Slats join the two chains of a robot's track and carry its rubber. Measured from the robot's middle plane, the chains run at 26 and 88 mm. Their tabs come every 32 mm along the track, with holes for M2.5 screws 7 mm to either side of each chain.

A rubber cleat, 56 long with a foot 26 wide, is centred at 88 mm. A flat rubber pad, 42 x 28, lies with its inner edge at 6.5. Both are bonded to the slat's outer face. A hull plate reaches 5 mm from the middle plane. An arm passes at 126, and the end of the axle at its tip at 119.7.

On a stair edge one slat can get 206 N, spread over the outer half of its cleat. It lives in water, grit and salt. There are 84 in a robot, so 840 a year, and every gram counts 84 times.

The outer end decides the metal. The 206 N act on average 14 mm outside the outer chain. A roller chain can tilt, so the inner chain, 62 mm away, must hold the slat level with 47 N. At the screws at 81 mm, 55 mm from the inner chain, that makes 2.6 N m. Through the hole there a 1.5 mm slat 28 wide has a modulus of 9.4 mm³, so it sees about 270 MPa. Soft sheet such as 5052 yields at about 190 and would stay bent; 7075 yields at about 500, almost twice what it sees, without more thickness.

The slat runs from 6.5 to 116 mm, so both rubbers are backed to their ends. It clears the hull plate by 1.5 mm, the arm by 10 and the end of the arm's axle by 3.7. At 28 mm wide it leaves 4 mm to the next one on a straight run.

Four 2.9 mm holes match the tabs. The corners are rounded to 1.5 mm. Flat and without bends, it is laser-cut from sheet, tumbled to take off the burrs, and anodised.

CAD program (CadQuery, mm):

```python
"""Slat."""

import cadquery as cq

TAB_HOLE = 7
MAIN_CLEAT_L = 56
SLAT_T = 1.5
SLAT_W = 28
SLAT_FROM = 6.5
TRACK_SCREW_HOLE = 2.9
MAIN_CHAINS = (26, 88)
SLAT_TO = MAIN_CHAINS[1] + MAIN_CLEAT_L / 2


def tab_holes(chains):
    return [(c + s * TAB_HOLE, 0) for c in chains for s in (-1, 1)]


slat = (
    cq.Workplane("XY")
    .center((SLAT_FROM + SLAT_TO) / 2, 0)
    .rect(SLAT_TO - SLAT_FROM, SLAT_W)
    .extrude(SLAT_T)
    .edges("|Z")
    .fillet(1.5)
)
holes = (
    cq.Workplane("XY")
    .pushPoints(tab_holes(MAIN_CHAINS))
    .circle(TRACK_SCREW_HOLE / 2)
    .extrude(SLAT_T)
)

result = slat.cut(holes)
```
